A 190 kg battery slides into a vehicle through a side door and rests on two of these, 260 mm apart. Design one that serves for both.

Datum: top of the steel floor, and the inner end of the battery's foot when home. The foot is a plate 796 long and 8 thick, with an 11 mm hole 778 from the inner end over each rail. The battery's case starts 38 mm in from that end. The door sill stands 42 mm above the floor, and the skin is 839 mm from the datum. Beyond the inner end 60 mm are free.

A fitter can reach only the door end. The battery must stay down and in place when the vehicle stops hard or is lifted askew. We build 24 a year.

The inner end cannot be reached, so it has to hold itself. I cut each rail from 20 mm S235 plate with a hook at the inner end. The foot slides under it, and one M10 screw at the door end does the rest.

The running edge is 45 mm above the floor, 3 mm over the sill, so the battery slides straight out. The hook leaves an 8.5 mm gap for the 8 mm foot. Its lip reaches 28 mm over the foot, 10 mm short of the case, and its last 10 mm rise by 4 to lead the foot in. The hook's upright is also the end stop.

A plate on edge gives all this in one laser-cut outline. Its 20 mm thickness leaves 5 mm each side of the M10 thread, which is drilled 18 deep into the top edge. The rail is welded to the floor along its 831 mm length.

The model, in CadQuery:

```python
"""Battery rail. The battery's foot slides under the hook at its inner end, and is screwed down at the door.

x runs toward the door from the vehicle's middle, y up from the ground, z through the plate's thickness.
The top of the steel floor is y = 466, and the inner end of the battery's foot is x = 142.
"""

import cadquery as cq

DECK = 460
DECK_T = 6
FLOOR_T = 12
LEG_TOP = DECK - DECK_T
FLOOR_TOP = LEG_TOP + FLOOR_T
BATTERY = (540, 455)
BATTERY_FOOT = (796, 320, 8)
BATTERY_SCREWS = [(380, v) for v in (-130, 130)]
BATTERY_Z, BATTERY_RAIL_T = FLOOR_TOP + 45, 20  # it slides out over the sill of the side door


def outline(*corners, depth):
    """A plate with a polygon's outline; a third number rounds that corner."""
    plate = cq.Workplane("XY").polyline([c[:2] for c in corners]).close().extrude(depth)
    for c in corners:
        if len(c) > 2:
            plate = plate.edges(cq.selectors.NearestToPointSelector((*c[:2], depth / 2))).fillet(c[2])
    return plate


inner, outer, hook = BATTERY[0] - BATTERY_FOOT[0] / 2, BATTERY[0] + BATTERY_FOOT[0] / 2 + 10, BATTERY_Z + BATTERY_FOOT[2] + 0.5
part = outline((inner - 25, FLOOR_TOP), (outer, FLOOR_TOP), (outer, BATTERY_Z, 8), (inner, BATTERY_Z), (inner, hook), (inner + 18, hook), (inner + 28, hook + 4),
               (inner + 28, hook + 20, 6), (inner - 25, hook + 20, 10), depth=BATTERY_RAIL_T)
bore = cq.Workplane("XZ", origin=(BATTERY[0] + BATTERY_SCREWS[0][0], BATTERY_Z, BATTERY_RAIL_T / 2)).circle(10 / 2).extrude(18)

result = part.cut(bore)
```
